On an underwater vehicle, a hoop-shaped guard is fixed to a round frame rail by two flat tabs, and each tab needs a firm seat on the rail. The rail is a 20 mm aluminium tube. A sleeve of 12 mm outside diameter crosses it, flush with the tube's surface, and takes the tab's M6 bolt. The tab is 26 mm wide, with a round end centred on the bolt, and its underside lies 13 mm from the rail's axis. A 200 N push on the guard's tip, 163 mm outboard of the tab, is shared by the two tabs and tries to roll them round the rail. Forty seats are needed a year, for use in sea water.

A flat tab on a bare tube touches along one line and rocks. This pad turns the line into a flat 26 x 26 mm seat, as wide as the tab.

Each tab takes half the push, so the rolling moment is 100 × 0.163 = 16.3 N m. The pad's edge is 13 mm from the bolt, which puts about 16.3 / 0.013 = 1,250 N into the bolt, an easy load for M6.

It is sawn from 6061 flat bar, the same alloy family as the rail, so it can be welded on and painted with it. The underside is notched to the tube's 10 mm radius. That leaves 3 mm over the crown and lets the sides reach 5 mm down the tube, which centres the pad for welding. A 12.5 mm hole fits round the sleeve.

CAD program (CadQuery, mm):

```python
"""Rail pad. Welded on the rail round its sleeve, as a flat seat as wide as the guard's tab.

z = 0 is the seat, 13 mm out from the rail's axis, which runs along x.
"""

import cadquery as cq

TUBE_D = 20
SLEEVE_D = 12
HORN = 5
TAB_W = 26
PAD_T = 3

# The hollow that sits on a tube
cope = (
    cq.Workplane("YZ", origin=(0, 0, -PAD_T - TUBE_D / 2))
    .circle(TUBE_D / 2)
    .extrude(TAB_W, both=True)
)

pad = (
    cq.Workplane("XY")
    .rect(TAB_W, TAB_W)
    .extrude(-(PAD_T + HORN))
    .cut(cope)
    .faces(">Z")
    .workplane(origin=(0, 0, 0))
    .hole(SLEEVE_D + 0.5)
)

result = pad
```
